An operator swings this small lever just over half a turn to draw a spring-loaded locking plunger on a glass lifter. Measured from the plunger's axis, it sits in an 8.1 mm cross hole in the plunger's 12 mm stem, where an M5 set screw clamps it, and rides on the 35° ramp of a hardened cam sleeve of 12.3 mm bore and 26 mm outside diameter, which surrounds the stem; a 20 mm ball knob with an M6 thread 9 mm deep goes on its outer end and must stand clear of a block whose side is 26 mm from the axis. The spring presses it on the ramp with up to about 36 N, a hand may push the knob with 100 N, the place is dry, and 300 are made a year.

It is a straight 8 mm rod, turned from bright bar. Because it slides on a hardened ramp under spring load, I use 42CrMo4, hardened and blackened.

The inner end stops 4 mm past the plunger's axis. The stem's radius is 6 mm, so the end stays inside the stem and cannot rub in the sleeve's bore. The shoulder for the knob is 45 mm out, which leaves 19 mm between the knob and the block's side for fingers.

A 100 N push at the ball's centre, 53 mm out, bends the rod where it leaves the stem: 100 x 47 = 4.7 N m, or 93 MPa. That is far below what the hardened steel bears.

The M6 end is 8.5 mm long, just short of the knob's thread, so the knob pulls up against the shoulder. A relief 1.5 mm wide lets the threading tool run out there.

The model, in CadQuery:

```python
"""Cam lever. About the plunger's axis, with the knob's thread toward z."""

import cadquery as cq

LEAD_IN = 0.5
ROD_D = 8
ROD_TAIL = 4
ROD_SHOULDER = 45
ROD_THREAD = 8.5
ROD_RELIEF_D = 4.6
ROD_RELIEF_W = 1.5


def turned(points):
    """Revolves a half section, given as (radius, z), about z."""
    return cq.Workplane("XZ").polyline(points).close().revolve(360, (0, 0), (0, 1))


rod, neck, size, end, c = ROD_D / 2, ROD_RELIEF_D / 2, 6 / 2, ROD_SHOULDER + ROD_THREAD, LEAD_IN
result = turned([(0, -ROD_TAIL), (rod - c, -ROD_TAIL), (rod, c - ROD_TAIL), (rod, ROD_SHOULDER), (neck, ROD_SHOULDER), (neck, ROD_SHOULDER + ROD_RELIEF_W),
                 (size, ROD_SHOULDER + ROD_RELIEF_W), (size, end - c), (size - c, end), (0, end)])
```
